The side brush of a floor robot flicks dirt from walls into its path. Design the hub that carries the bristles.

Heights are above the floor. The drive's spindle ends in a 4.8 mm square from 11.4 down to 6.4 mm, with a 1.7 mm pilot up its middle. A felt ring, 13.4 mm across, reaches down to 10.8 mm and should just touch the hub to keep hair off the spindle. The robot's belly is at 12 mm, and the hub must stay 3 mm clear of the floor.

Bought bristle tufts are 39 mm long in all, with round roots 3 mm thick. Their tips must sweep a radius of 64 mm. The brush turns at 150 rpm while the robot drives at 0.28 m/s, stalls at 0.12 Nm, and often hits chair legs. Owners replace it when it's worn. 60,000 a year, spares not counted.

Chair legs decide the material: TPU arms bend aside and spring back where a hard arm would crack.

In one turn the robot advances 0.28 / 2.5 = 112 mm. Four arms bring a tuft past every 28 mm; two would leave 56 mm.

Each arm ends 33 mm from the axis and has a 3 mm hole, 8 mm deep, into which a tuft is glued. The other 31 mm of the tuft bring its tip to 64 mm.

The hub is one moulding. A 4.9 mm square socket takes the torque, and a single screw from below holds the hub, so that its owner can replace it. The boss round the socket rises to 11 mm, 0.2 mm into the felt ring. The underside stays 3.4 mm above the floor.

CAD program (FreeCAD, mm):

```python
"""Side brush hub."""

import math
import FreeCAD as App
import Part
from FreeCAD import Vector

FINE = 0.6
SMALL = dict(d=2.2, length=6.5, head=4.2, high=1.8, pilot=1.7, clear=2.5, boss=4.8, deep=5.9)
SQUARE = 4.8
BRUSH_ARM = 33
BRUSH_Z = 8
HUB_TOP = 11
TUFT_D = 3
TUFT_ROOT = 8
BRUSH_SQUARE = (11.4, 6.4)

UP = Vector(0, 0, 1)


def poly(points):
    return Part.Face(Part.makePolygon(points + points[:1]))


def prism(*outlines):
    """A flat-sided solid through outlines that lie one above the other."""
    faces = [poly(outlines[0]), poly(outlines[-1])]
    for low, high in zip(outlines, outlines[1:]):
        for i in range(len(low)):
            faces.append(poly([low[i - 1], low[i], high[i], high[i - 1]]))
    solid = Part.Solid(Part.Shell(faces))
    if solid.Volume < 0:
        solid.reverse()
    return solid


def around(shape):
    """Four copies, a quarter turn apart."""
    return [shape.rotated(Vector(0, 0, 0), UP, 90 * k) for k in range(4)]


def arm_outline(z):
    """The arm is widest at BRUSH_Z and narrows by 15 degrees both ways."""
    inset = abs(z - BRUSH_Z) * math.tan(math.radians(15))
    slope = 1 / (BRUSH_ARM - 10)
    x0, x1 = 10 + inset, BRUSH_ARM - inset
    y0, y1 = [3 + (x - 10) * slope - inset * math.hypot(1, slope) for x in (x0, x1)]
    return [Vector(x0, -y0, z), Vector(x1, -y1, z), Vector(x1, y1, z), Vector(x0, y0, z)]


def square_pocket(z0, z1, r=0.3):
    """A square with rounded corners that narrows from z1 down to z0."""
    c = (SQUARE + 0.1) / 2 - r
    r0 = r - (z1 - z0) * math.tan(math.radians(FINE))

    def cross(z, r):
        e = c + r
        return [Vector(x, y, z) for x, y in (
            (e, -c), (e, c), (c, c), (c, e), (-c, e), (-c, c),
            (-e, c), (-e, -c), (-c, -c), (-c, -e), (c, -e), (c, -c))]

    corner = Part.makeCone(r0, r, z1 - z0, Vector(c, c, z0), UP, 90)
    return prism(cross(z0, r0), cross(z1, r)).multiFuse(around(corner)).removeSplitter()


def make_brush_hub():
    floor = BRUSH_SQUARE[1]
    profile = [(0, floor - 3), (9, floor - 3), (13, floor - 0.8), (13, BRUSH_Z), (12.5, HUB_TOP), (0, HUB_TOP)]
    hub = poly([Vector(0, r, z) for r, z in profile]).revolve(Vector(0, 0, 0), UP, 360)

    arm = prism(*[arm_outline(z) for z in (BRUSH_Z - 2.4, BRUSH_Z, BRUSH_Z + 2.4)])
    hub = hub.multiFuse(around(arm)).removeSplitter()

    low = floor + 0.5
    deep = HUB_TOP - low
    inset = deep * math.tan(math.radians(2))
    ring = Part.makeCone(10.5 - inset, 10.5, deep, Vector(0, 0, low))
    ring = ring.cut(Part.makeCone(6 + inset, 6, deep, Vector(0, 0, low)))
    hub = hub.cut(ring)

    hub = hub.cut(square_pocket(floor, HUB_TOP))
    hub = hub.cut(Part.makeCylinder(2.5, 1.6, Vector(0, 0, floor - 3)))
    hub = hub.cut(Part.makeCylinder(SMALL["clear"] / 2, 3, Vector(0, 0, floor - 3)))

    tuft_hole = Part.makeCylinder(TUFT_D / 2, TUFT_ROOT + 1, Vector(BRUSH_ARM - TUFT_ROOT, 0, BRUSH_Z), Vector(1, 0, 0))
    for hole in around(tuft_hole):
        hub = hub.cut(hole)
    return hub.removeSplitter()


result = make_brush_hub()
Part.show(result)
```
